The controller in our rack is a box 229 mm deep and about 4 kg. Only a few M3 studs join it to its front panel, and they should not carry its weight as a lever. Design the support for its rear.

Heights are from the box's underside, depths from the back of its panel. Steel webs stand 446.4 mm apart, either side of the box. Their only free M4 threads are 65.95 mm up, at depths of 172 and 208 mm. A second box of the same width sits directly above the controller, and both slide in from the front. Each is 433 mm wide over its screw heads. Nothing stands within 44 mm below the controller.

The controller may droop a little while it is pushed in. One per machine, 40 machines a year.

Hung from its panel, the box would put about 4 kg x 9.81 x 0.115 m = 4.5 N·m on studs only 22 mm apart in height. A floor under its rear takes that away.

The threads are up beside the second box, so the part is a wide U: a floor 64 mm deep, and two ends folded up by 75 mm to reach the threads. Inside it measures 441.8 mm. That leaves over 4 mm beside each box, and about 2 mm where the M4 button heads stand inwards.

It is laser cut and folded from 2.28 mm DC01, zinc plated. The floor lies at depths of 158 to 222 mm, just inside the rear wall. Its front edge has an 11 mm lip bent down by 30°, which lifts a drooping box onto the floor.

The part in build123d (millimetres):

```python
"""Rack cradle. Its floor's top on z = 0, its middle on y = 0, 190 mm behind the back of the panel; the front is toward -y. The controller's rear rests on it, so that the panel studs take no bending."""

from build123d import *

LOWER_Z = 168.3
UPPER_Z = 487.3
U = 44.45
RACK_Z = (LOWER_Z + UPPER_Z) / 2
AMPLIFIER_Z, VALVE_BOX_Z, CONTROLLER_Z = (RACK_Z + k * U for k in (3, 2, 1))
BEARER_X = 223.2
CASE_FLOOR = -21.5
BAR_W = 64
BAR_T = 2.28
BAR_SCREW = 18
BAR_LIP = 11
BAR_LIP_ANGLE = 30
CRADLE_H = 75
CRADLE_Z = CONTROLLER_Z + CASE_FLOOR
CORNERS = [(-1, -1), (1, -1), (1, 1), (-1, 1)]
UP = (0, 0, 1)
RIGHT = (1, 0, 0)
REAR = (0, 1, 0)
BELOW = (Align.CENTER, Align.CENTER, Align.MAX)


def spot(x, y, z, way=UP, across=None):
    """A place on a face that looks along way; holes and screws run the other way."""
    return Location(Plane((x, y, z), x_dir=across or (REAR if way[0] else RIGHT), z_dir=way))


def drill(places, d, depth):
    with Locations(*places):
        Cylinder(d / 2, depth, align=BELOW, mode=Mode.SUBTRACT)


def outline(*corners):
    """A face through corners (x, y) or (x, y, radius)."""
    points = [c[:2] for c in corners]
    clockwise = sum(a[0] * b[1] - a[1] * b[0] for a, b in zip(points, points[1:] + points[:1])) < 0
    with BuildSketch() as face:
        Polygon(*(points[::-1] if clockwise else points), align=None)
        for x, y, radius in (c for c in corners if len(c) == 3):
            fillet(face.vertices().sort_by_distance((x, y, 0))[0], radius)
    return face.sketch


def bent_channel(w, h, t):
    """Sheet bent to a U at an inside radius of one thickness: its back on y = 0, its legs toward +y."""
    return outline((-w / 2, h), (-w / 2, 0, 2 * t), (w / 2, 0, 2 * t), (w / 2, h), (w / 2 - t, h), (w / 2 - t, t, t), (t - w / 2, t, t), (t - w / 2, h))


def lead_in():
    """The lip along the front of a bar whose top is on z = 0. It lifts a unit that sags on its way in."""
    bend = Axis((0, -BAR_W / 2, -2 * BAR_T), RIGHT)
    with BuildPart() as lip:
        with BuildSketch(Plane.XZ.offset(BAR_W / 2)):
            Rectangle(2 * BEARER_X - 5 * BAR_T, BAR_T, align=(Align.CENTER, Align.MAX))
        revolve(axis=bend, revolution_arc=BAR_LIP_ANGLE)
        extrude(lip.faces().sort_by(Axis.Y)[0], BAR_LIP)
    return lip.part


with BuildPart() as cradle:
    extrude(Plane.XZ * Pos(0, -BAR_T) * bent_channel(2 * BEARER_X, CRADLE_H + BAR_T, BAR_T), BAR_W / 2, both=True)
    add(lead_in())
    drill([spot(sx * BEARER_X, sy * BAR_SCREW, VALVE_BOX_Z - CRADLE_Z, (sx, 0, 0)) for sx, sy in CORNERS], 5, BAR_T)

result = cradle.part
```
